Needed: the case that joins the robot's turret to its base reducer and encloses the drive's gears in grease. Datum: the turret's joint face, on the vertical axis, z up, y left.

- Turret: bore 296, 22 deep; twelve M10 on 320, from 15°.
- Reducer, from below: seat at z −61, spigot 214 by 18, fourteen M10 on 233, from 0°.
- Motor, from above: axis at y 84, face at z 11; 100 square, pilot 95 by 3, four M8 on 115 at 45°.
- Wheel, 132 across, z −29 to −15; pinion, 42 across, z −30 to −14.
- A fixed 56 tube on the axis, with a lip seal 56x72x8.
- Two M6 on top for a cable stand, at (−102, −70) and (−119, −33).

Below z −23 the base leaves 364 across. Peak load is 3,150 N m of tilt and 1,380 N m of torque. Grease is refilled from above. We build 400 a year.

The tilting moment goes through the reducer's screws: 4 × 3,150 / (14 × 0.233) = 3.9 kN on the worst. Ductile iron holds M10 threads for that, and at 400 a year a sand casting, milled from both sides, suits the round, hollow shape.

A hub of about 256 takes the reducer, and a flange of 344, 18 thick under the screw heads, takes the turret. A spigot of 295.9 by 11 centres it there.

Between the reducer's spigot and its screw holes only 4.5 mm is left, too little for a face groove. The O-ring therefore sits on the spigot, in a rebate of 219.4 by 1.6, which leaves 1.8 to the threads.

The gear room is bored to 213, so the pinion clears it by 1.5. Its ceiling is 18 thick and holds the seal, the motor's pilot and three M10 grease plugs. Small bosses under the motor's two inner screws keep their holes blind, so no grease creeps up the threads.

The model, in CadQuery:

```python
"""Gear case. Its z counts from the underside of the base: the turret's joint face, the brief's datum, is at z = 183."""

import math
import cadquery as cq

STOCK = 3  # on the machined faces of castings
LEAD_IN = 0.5
WIDE_FIT = 0.1
PITCH = {3: 0.5, 4: 0.7, 5: 0.8, 6: 1, 8: 1.25, 10: 1.5, 12: 1.75, 16: 2}
TAP_DRILL = {3: 2.5, 4: 3.3, 5: 4.2, 6: 5, 8: 6.8, 10: 8.5, 12: 10.2, 16: 14}
CLEARANCE = {3: 3.4, 4: 4.5, 5: 5.5, 6: 6.6, 8: 9, 10: 11, 12: 13.5, 16: 18}
SPOT_FACE = {3: 6.5, 4: 8, 5: 10, 6: 11, 8: 15, 10: 18, 12: 20, 16: 30}
DRILL_POINT = 140


def polar(r, angle, centre=(0, 0)):
    return (centre[0] + r * math.cos(math.radians(angle)), centre[1] + r * math.sin(math.radians(angle)))


def ring(d, count, first=0, centre=(0, 0)):
    return [polar(d / 2, first + 360 * k / count, centre) for k in range(count)]


class Screws:
    def __init__(self, size, length, side, seat, joint, points):
        self.size, self.length, self.side = size, length, side
        self.seat, self.joint, self.points = seat, joint, points


MOTOR_1 = dict(flange=10, pilot_d=95, pilot_h=3, circle=115)
REDUCER_1 = dict(front=32, back=52, spigot_d=214)
PINION_1, WHEEL_1 = dict(module=1.5, teeth=26), dict(module=1.5, teeth=86)
CASE_RINGS = {1: (REDUCER_1["spigot_d"], 2)}
MOTOR_RINGS = {1: (MOTOR_1["pilot_d"], 1.5)}


def centres(a, b):
    return a["module"] * (a["teeth"] + b["teeth"]) / 2


DECK = (50, 70)
TUBE_1 = (56, 48, 86, 5, 158, 56)  # outside, inside, flange, its thickness, length, seat
CASE_FOOT, CASE_FLANGE, CASE_CEILING, CASE_TOP = DECK[1] + REDUCER_1["back"], (165, 183), 176, 194
CASE_HUB_D, CASE_D, CASE_PILOT = 256, 344, 296
MOTOR_1_AT = (0, centres(PINION_1, WHEEL_1))
SEAL_1 = (TUBE_1[0], 72, 8)
J1_CASE_SCREWS = Screws(10, 40, "-Z", DECK[1] + REDUCER_1["front"], CASE_FOOT, ring(233, 14))
GEAR_CASE_SCREWS = Screws(10, 35, "-Z", *CASE_FLANGE, ring(320, 12, 15))
J1_MOTOR_SCREWS = Screws(8, 20, "+Z", CASE_TOP + MOTOR_1["flange"], CASE_TOP, ring(MOTOR_1["circle"], 4, 45, MOTOR_1_AT))
J1_PLUGS = Screws(10, 10, "+Z", CASE_TOP, CASE_TOP, [polar(88, a) for a in (168, -90, -18)])
CLEAT_WAY = 205
STAND_T = 3
STAND_TOE = 134


def off_axis(out, across):
    return polar(across, CLEAT_WAY + 90, polar(out, CLEAT_WAY))


STAND_SCREWS = Screws(6, 12, "+Z", CASE_TOP + STAND_T, CASE_TOP, [off_axis(STAND_TOE - 12, s * 20) for s in (-1, 1)])


def sign(side):
    return 1 if side[0] == "+" else -1


def turned(profile):
    """A profile of (radius, level) revolved about Z."""
    return cq.Workplane("XZ").polyline(profile).close().revolve(360, (0, 0), (0, 1))


def drafted(a, b, level):
    """The radius at a level of a cast wall that slopes from a to b."""
    return a[0] + (b[0] - a[0]) * (level - a[1]) / (b[1] - a[1])


def round_edge(r):
    """Picks the circular edges of that radius."""
    return lambda e: e.geomType() == "CIRCLE" and abs(e.radius() - r) < 1e-3


def groove_size(seal):
    return 1.5 * seal[1], 0.8 * seal[1]


def rebate_d(seal):
    return seal[0] + 2.7 * seal[1]


def thread_depth(screws):
    return math.ceil(screws.length - abs(screws.seat - screws.joint) + 1.5 * PITCH[screws.size])


def tapped(screws, through=0):
    """Tapped holes for screws: blind, or through a wall so thick."""
    size, s, top = screws.size, sign(screws.side), screws.joint
    thread = through or thread_depth(screws)
    depth = through or math.ceil(thread + 2 * PITCH[size])
    r = TAP_DRILL[size] / 2
    end = [(0, top - s * depth)] if through else [(r, top - s * thread), (r, top - s * depth), (0, top - s * (depth + r / math.tan(math.radians(DRILL_POINT / 2))))]
    hole = turned([(0, top), (size / 2, top), (size / 2, top - s * thread), *end]).val()
    return cq.Workplane("XY").pushPoints(screws.points).eachpoint(lambda place: hole.moved(place))


# the cast walls, with their draft
low, under, over = CASE_FOOT - STOCK, CASE_FLANGE[0] - STOCK, CASE_FLANGE[1] + STOCK
room = REDUCER_1["spigot_d"] / 2 - STOCK
hub = (CASE_HUB_D / 2 - 1, low), (CASE_HUB_D / 2 + 0.5, under)
rim = (CASE_D / 2 - 0.5, under), (CASE_D / 2, over)
wall = (room - 2, CASE_CEILING), (room, low)

rebate = CASE_FOOT + groove_size(CASE_RINGS[1])[1]  # the O-ring sits on the reducer's spigot, well inside its screws
ring_r, spigot_r = rebate_d(CASE_RINGS[1]) / 2, REDUCER_1["spigot_d"] / 2
pilot_r, tube_r, seal_r = (CASE_PILOT - WIDE_FIT) / 2, TUBE_1[0] / 2 + 1, SEAL_1[1] / 2

case = turned([
    (ring_r, CASE_FOOT),
    (drafted(*hub, CASE_FOOT), CASE_FOOT),
    hub[1],
    rim[0],
    (drafted(*rim, CASE_FLANGE[1]), CASE_FLANGE[1]),
    # turret spigot
    (pilot_r, CASE_FLANGE[1]),
    (pilot_r, CASE_TOP - LEAD_IN),
    (pilot_r - LEAD_IN, CASE_TOP),
    # guide tube hole and seal seat
    (tube_r, CASE_TOP),
    (tube_r, CASE_CEILING + SEAL_1[2]),
    (seal_r, CASE_CEILING + SEAL_1[2]),
    (seal_r, CASE_CEILING + LEAD_IN),
    (seal_r + LEAD_IN, CASE_CEILING),
    # gear room
    wall[0],
    (drafted(*wall, CASE_CEILING - 4), CASE_CEILING - 4),
    (spigot_r - 0.5, CASE_CEILING - 4),
    (spigot_r - 0.5, CASE_FOOT + 20),
    # reducer spigot and O-ring rebate
    (spigot_r, CASE_FOOT + 20),
    (spigot_r, rebate + LEAD_IN),
    (spigot_r + LEAD_IN, rebate),
    (ring_r, rebate),
])
case = case.edges().filter(round_edge(hub[1][0])).fillet(5)
case = case.edges().filter(round_edge(wall[0][0])).fillet(3)

# keep the screws' holes blind
boss = cq.Workplane(obj=cq.Solid.makeCone(9, 12, 5)).faces("<Z").edges().fillet(2)
for x, y in J1_MOTOR_SCREWS.points:
    if y < MOTOR_1_AT[1]:
        case = case.union(boss.translate((x, y, CASE_CEILING - 4)))

# motor pilot, with a rebate at its mouth for the O-ring, and the pinion hole
floor = CASE_TOP - groove_size(MOTOR_RINGS[1])[1]
motor_ring_r, motor_r = rebate_d(MOTOR_RINGS[1]) / 2, MOTOR_1["pilot_d"] / 2
motor_seat = turned([
    (0, CASE_TOP),
    (motor_ring_r, CASE_TOP),
    (motor_ring_r, floor),
    (motor_r + LEAD_IN, floor),
    (motor_r, floor - LEAD_IN),
    (motor_r, CASE_TOP - MOTOR_1["pilot_h"] - 1),
    (22, CASE_TOP - MOTOR_1["pilot_h"] - 1),
    (22, CASE_CEILING - 5),
    (0, CASE_CEILING - 5),
])
case = case.cut(motor_seat.translate((*MOTOR_1_AT, 0)))

# turret screws
case = (
    case.copyWorkplane(cq.Workplane(cq.Plane((0, 0, under), (1, 0, 0), (0, 0, -1))))
    .pushPoints(GEAR_CASE_SCREWS.points)
    .cboreHole(CLEARANCE[GEAR_CASE_SCREWS.size], SPOT_FACE[GEAR_CASE_SCREWS.size], STOCK)
)

case = case.cut(tapped(J1_CASE_SCREWS))
case = case.cut(tapped(J1_MOTOR_SCREWS))
case = case.cut(tapped(STAND_SCREWS))
case = case.cut(tapped(J1_PLUGS, through=CASE_TOP - CASE_CEILING))

result = case
```
